- Closes the round opening under a robot's base, keeping fingers and dropped screws away from the wiring.
- Datum: the centre of the opening and the base's mounting face.
- The opening is Ø124 mm. Round it is a recess Ø149 mm, 4 mm deep from the mounting face.
- Four M3 threads in the recess floor, on Ø136 mm at 45°.
- A flat table plate lies against the mounting face, so nothing may stand out of the recess.
- No working load; it is handled at service only.
- Dry and indoors, out of sight.
- 400 a year.

Depth is the one real limit. An M3 button head is 1.65 mm high, so with a 1.5 mm sheet the stack is 3.15 mm and stays 0.85 mm below the mounting face. A 3 mm sheet would make 4.65 mm and hold the base off its table.

The cover is a plain disc of DC01, laser cut and zinced. It needs no bends or stiffening, since nothing presses on it and it rests on a seat 12 mm wide all round. At Ø148 it drops into the recess with 0.5 mm of play on the radius. Four Ø3.4 holes match the threads and leave 4.3 mm of metal to the rim.

The part in build123d (millimetres):

```python
"""Bottom cover.

Z = 0 is the face that lies on the recess floor, 4 mm above the base's mounting face; Z points down, out of the base.
"""

import math
from build123d import *

def polar(r, angle, at=(0, 0)):
    return at[0] + r * math.cos(math.radians(angle)), at[1] + r * math.sin(math.radians(angle))


def bolt_circle(d, count, start=0):
    return [polar(d / 2, start + 360 * k / count) for k in range(count)]


CLEAR = {3: 3.4, 4: 4.5, 5: 5.5, 6: 6.6, 8: 9, 10: 11}  # ISO 273
FLOOR_COVER = 148
FLOOR_SCREWS = bolt_circle(136, 4, 45)
FLOOR_COVER_T = 1.5


def level(z):
    return Plane.XY.offset(z)


def discs(d, points=((0, 0),)):
    with BuildSketch() as outline:
        with Locations(*points):
            Circle(d / 2)
    return outline.sketch


def drill(face, points, d, depth):
    extrude(face * discs(d, points), -depth, mode=Mode.SUBTRACT)


def flat_piece(outline, thickness, *holes):
    """A flat piece with groups of round holes, each (diameter, points)."""
    with BuildPart() as piece:
        extrude(outline, thickness, dir=(0, 0, 1))
        for d, points in holes:
            drill(level(thickness), points, d, thickness)
    return piece.part


result = flat_piece(discs(FLOOR_COVER), FLOOR_COVER_T, (CLEAR[3], FLOOR_SCREWS))
```
